- Clamps an end cap to the barrel of a pneumatic cylinder, and also gives the customer a mounting thread on the same axis.
- Datum: the cap's mounting face.
- The cap has a 13.5 mm counterbore to 29 mm deep, then an 8.6 mm hole to 35.5 mm.
- The barrel behind it is tapped M8, 22 mm deep, in soft aluminium.
- The customer's M8 screw enters from the mounting face and needs 16 mm of full thread.
- Nothing may stand above the face, and the screw is tightened from there.
- Clamp 8.75 kN; air at 12 bar pulls with 935 N.
- Damp wiping, -20 to 80 °C.
- 160,000 a year.

Two threads on one axis lead to a screw with a long, tapped head. At 160,000 a year it is cold-headed from 23MnB4, with its socket formed in the same operation. The outer thread is rolled, the inner one drilled and tapped, and the screw is hardened to class 8.8 and zinc plated.

The head is 12.5 mm across and 28.7 mm long, so it ends 0.3 mm below the face. An 8 mm hexagon socket, 4 mm deep, takes the key, and 16 mm of full M8 follows. The hole stops 2.95 mm above the head's underside. The clamp shears that web over π × 8 × 2.95 = 74 mm², at 118 MPa.

The shank is 24 mm long: 6.5 mm passes the cap and 17.5 mm holds in the aluminium. A small cone under the head replaces a sharp corner.

The part in build123d (millimetres):

```python
"""Cap screw: z = 0 is the head's underside, 29 mm below the cap's mounting face; +z points to that face."""

from build123d import *

EDGE = 0.3  # broken edges
TAP_LEAD = 3  # pitches that a tap's tip goes past the full thread
KEY_PLAY = 0.06  # hexagon sockets over their keys, before plating
COUNTERBORE_L = 29
SCREW_D, SCREW_PITCH, SCREW_CORE = 8, 1.25, 6.8
SCREW_L = 24
SCREW_ROOT = 0.2
HEAD_D, HEAD_L = 12.5, COUNTERBORE_L - 0.3  # length
SOCKET_AF, SOCKET_L = 8 + KEY_PLAY, 4  # depth
MOUNT_THREAD_L = 16  # ISO 15552: full M8 under the socket
MOUNT_TAP_L = SOCKET_L + MOUNT_THREAD_L + TAP_LEAD * SCREW_PITCH
MOUNT_DRILL_L = MOUNT_TAP_L + 2


def turned(*outline):
    """An outline of (diameter, z) points, revolved about z."""
    with BuildPart() as part:
        with BuildSketch(Plane.XZ):
            Polygon(*[(d / 2, z) for d, z in outline], align=None)
        revolve(axis=Axis.Z)
    return part.part


def head_outline():
    """The cap screw's head, from its top down to the shank."""
    return [(HEAD_D - 2 * EDGE, HEAD_L), (HEAD_D, HEAD_L - EDGE), (HEAD_D, 0), (SCREW_D + 2 * SCREW_ROOT, 0), (SCREW_D, -SCREW_ROOT)]


with BuildPart() as screw:
    add(turned((0, HEAD_L), *head_outline(), (SCREW_D, -SCREW_L), (0, -SCREW_L)))
    with BuildSketch(Plane.XY.offset(HEAD_L)):
        RegularPolygon(SOCKET_AF / 2, 6, major_radius=False)
    extrude(amount=-SOCKET_L, mode=Mode.SUBTRACT)
    with Locations((0, 0, HEAD_L)):
        Hole(SCREW_D / 2, MOUNT_TAP_L)
        Hole(SCREW_CORE / 2, MOUNT_DRILL_L)

result = screw.part
```
